The outer side plate of a pedal robot has a 68 mm bore through which a fitter reaches the screws that anchor a clutch, and this part closes it against dust and wet shoes. Round the bore, on the same axis, the plate has a recess 84.5 mm across and 2.5 mm deep; the anchorage ends 0.5 mm below the recess's floor. It carries no load but a knock from a shoe, must leave the plate's face smooth, and comes off for service with a common key; 60 are needed a year.

A plain disc does this, laser-cut from 2.5 mm 5052 sheet, so that it fills the recess and lies flush. At 84 mm across it drops in with 0.25 mm all round.

Three M3 countersunk screws hold it. Their circle of 76 mm runs along the middle of the ledge, which lies between 68 and 84.5 mm. The heads need 1.7 mm of the thickness and leave 0.8 mm of straight hole below, so nothing stands proud for a shoe to catch. Over the bore the inner face is plain too, because the anchorage is only 0.5 mm away.

The holes are drilled and countersunk in a jig after cutting. Tumbling breaks the edges before the disc is anodised.

The model, in FreeCAD:

```python
"""Lid."""

import math

import FreeCAD as App
import Part
from FreeCAD import Vector

CLEARANCE = {3: 3.4, 4: 4.5, 5: 5.5, 6: 6.6, 8: 9}
SUNK_HEAD = 2.24  # ISO 10642: head diameter over thread diameter
COVER_T = 2.5
LID_D = 84
LID_PCD = 76


def polar(r, angle):
    return r * math.cos(math.radians(angle)), r * math.sin(math.radians(angle))


def circle_of(pcd, count, start=0):
    return [polar(pcd / 2, start + 360 * k / count) for k in range(count)]


def above(points, z):
    return [Vector(x, y, z) for x, y in points]


def countersunk(shape, places, size, depth):
    hole_r = CLEARANCE[size] / 2
    head_r = SUNK_HEAD * size / 2
    sink = head_r - hole_r  # 90 degree countersink
    tools = []
    for p in places:
        tools.append(Part.makeCylinder(hole_r, depth, p - Vector(0, 0, depth)))
        tools.append(Part.makeCone(hole_r, head_r, sink, p - Vector(0, 0, sink)))
    return shape.cut(tools)


d = LID_D
pcd = LID_PCD

part = Part.makeCylinder(d / 2, COVER_T)
part = countersunk(part, above(circle_of(pcd, 3, 90), COVER_T), 3, COVER_T)

result = part.removeSplitter()
Part.show(result)
```
